We need the bottom rail for the rear panel of a 200 kg drawout circuit breaker. In millimetres, x runs from the panel's middle, y forward from its rear face, z up from the floor.

Six steel uprights stand on the rail at z = 127. Each covers y = -29 to 6; the outermost end at x = ±341. At y = -39, four outrigger plates for the rear wheels end against it. They are 5 thick, at x = ±289.5 and ±334.5, from z = 47 to 127. The wheels' axes lie 42 behind that face, and one wheel may carry 200 x 9.81 / 2 = 980 N.

A copper earth shoe sits on the same face, on M10 bolts at x = -243.5 and -218.5, z = 108, and must earth the whole panel.

Rail, uprights and top rail encircle both terminals of each pole, which carry 4000 A in opposite directions. Indoor use, 300 a year.

The uprights need a level seat, and the outriggers and earth shoe need an upright face behind it. An angle gives both, so I saw rolled S235 angle, 100 x 50 x 6, down to legs of 80 and 45 and a length of 682, and drill two holes of 11, each spot-faced at the front.

The 45 flange lies on top, from y = -39 to 6. The uprights stand flush with its front edge, which leaves 10 behind them for a weld bead. The 80 leg hangs at the rear and matches the full height of the outrigger plates. A wheel puts 980 N x 42 mm = 41 N m into its pair of plates, and the tall joint keeps the force in the welds low.

The shoe's bolts lie 13 under the flange. The rolled angle's root radius of 8, which the program leaves out, takes all but 5 of that, and an M10 head reaches up 9.2 at its corners: it would ride on the radius. So both holes must be spot-faced 20 wide from the front, flush with the leg, before the shoe is bolted on.

Mild steel is safe here, because the currents inside the ring cancel. The rail is zinc plated after it has been welded into the panel. Paint would insulate the earth shoe.

The part in build123d (millimetres):

```python
"""Sill. From the middle of its rear top edge, which lies at y = -39, z = 127 in the panel."""

from build123d import *

SIDES = (-1, 1)
POLE_PITCH = 228
BAY = 113  # from a pole's middle to the outer faces of its two uprights
HALF = POLE_PITCH + BAY
FRAME_T = 6
PANEL_Z, TIE_PITCH, TIE_H = 345, 195, 46
PANEL_H = 2 * TIE_PITCH + TIE_H
PANEL_FOOT = PANEL_Z - PANEL_H / 2
HEAD_ANGLE, SILL_H = 45, 80
EARTH_X, EARTH_Z, EARTH_BOLTS = -231, 108, 25
CLEAR = {4: 4.5, 5: 5.5, 6: 6.6, 8: 9, 10: 11, 12: 13.5}  # clearance holes
FRONT = (0, 1, 0)
ON_BASE = (Align.CENTER, Align.CENTER, Align.MIN)


def facing(at, way):
    """A place whose z axis points that way."""
    way = Vector(way).normalized()
    across = Vector(0, 1, 0) if abs(way.X) > 0.9 else Vector(1, 0, 0)
    return Plane(at, x_dir=across - way * across.dot(way), z_dir=way).location


def profile(plane, corners, eyes=(), holes=(), blends=()):
    """A flat outline, with round eyes (u, v, diameter) added and holes cut; blends (u, v, radius) round the corners that the eyes leave."""
    with BuildSketch(plane) as sketch:
        Polygon(*[c[:2] for c in corners], align=None)
        for u, v, radius in (c for c in corners if len(c) == 3):
            fillet(sketch.vertices().sort_by_distance((u, v, 0))[0], radius)
        for rounds, mode in ((eyes, Mode.ADD), (holes, Mode.SUBTRACT)):
            for u, v, d in rounds:
                with Locations((u, v)):
                    Circle(d / 2, mode=mode)
        for u, v, radius in blends:
            fillet(sketch.vertices().sort_by_distance((u, v, 0))[0], radius)
    return sketch.sketch


def drill(places, way, d, depth):
    with Locations(*[facing(at, way) for at in places]):
        Cylinder(d / 2, depth, align=ON_BASE, mode=Mode.SUBTRACT)


with BuildPart() as sill:
    section = ((0, 0), (HEAD_ANGLE, 0), (HEAD_ANGLE, -FRAME_T), (FRAME_T, -FRAME_T), (FRAME_T, -SILL_H), (0, -SILL_H))
    extrude(profile(Plane.YZ, section), HALF, both=True)
    drill([(EARTH_X + s * EARTH_BOLTS / 2, 0, EARTH_Z - PANEL_FOOT) for s in SIDES], FRONT, CLEAR[10], FRAME_T)

result = sill.part
```
